When a delivery robot drops its nose on a kerb, something must take the scrape before the frame does. Design that guard. Heights are from the ground; lengths run back from the front panel.

- It hangs from a central frame tube 25 mm wide, from 45 to 285 mm back, with its underside at 104 mm. Two M6 rivet nuts sit in it at 90 and 230 mm, with flanges 1 mm proud.
- A frame plate crosses at 45 mm back. Its lower edge is also at 104 mm and reaches 56 mm each side.
- A range sensor looks forward from just behind the front panel. Its housing starts at 136 mm, and nothing may stand before it.
- Load: 760 N upward from a kerb edge, anywhere ahead of the frame plate.
- It comes off from below for steering repairs.
- Wet grit and salt. 40 a year.

A kerb edge at the very front acts 45 mm ahead of the frame plate: 760 N × 45 mm = 34 N m. On a strip 128 mm wide and 3 mm thick that is 178 MPa, just under the 193 MPa yield of 5052-H32. A 2 mm sheet would see 400 MPa and stay bent. So it is 3 mm sheet, laser cut, bent once and powder coated.

The flat runs 265 mm back, under most of the tube. Its top lies at 103 mm, against the rivet nuts' flanges. In front it turns up through an outer radius of 12 mm, so it rides over an edge instead of catching it. The lip stops at 130 mm, 6 mm below the sensor's housing. It needs that room under load: 760 N at the very front lifts the nose by 2 mm as the plate turns about its first screw to meet the frame plate, 1 mm above it, and by at least another 760 N × (45 mm)³ / (3 × 70 000 MPa × 288 mm⁴) = 1.1 mm as it bends. With the bending between frame plate and screws it comes to 4 or 5 mm, which leaves at least 1 mm. A lip up to 135 mm would rise 3 or 4 mm before the sensor and could strike its housing.

Two 6.6 mm holes take the M6 screws, so the plate drops off with one key. The screw heads stand below it and will scrape first; they are cheap to replace.

The part in CadQuery (millimetres):

```python
"""Skid plate."""

import cadquery as cq

CLEAR = {3: 3.4, 4: 4.5, 5: 5.5, 6: 6.6, 8: 9, 10: 11, 12: 12.5}
SHEET = 3
NOSE_HALF = 64
SKID_Z, SKID_LIP_Z, SKID_R = 100, 130, 12  # the lip rises by up to 5 under load, and stays below the sensor at 136
SKID_L, SKID_SCREW_Y = 265, (90, 230)

result = (
    cq.Workplane("YZ")
    .moveTo(0, SKID_LIP_Z)
    .lineTo(0, SKID_Z + SKID_R)
    .tangentArcPoint((SKID_R, SKID_Z), relative=False)
    .lineTo(SKID_L, SKID_Z)
    .lineTo(SKID_L, SKID_Z + SHEET)
    .lineTo(SKID_R, SKID_Z + SHEET)
    .tangentArcPoint((SHEET, SKID_Z + SKID_R), relative=False)
    .lineTo(SHEET, SKID_LIP_Z)
    .close()
    .extrude(NOSE_HALF, both=True)
    .copyWorkplane(cq.Workplane("XY", origin=(0, 0, SKID_Z + SHEET)))
    .pushPoints([(0, y) for y in SKID_SCREW_Y])
    .hole(CLEAR[6])
)
```
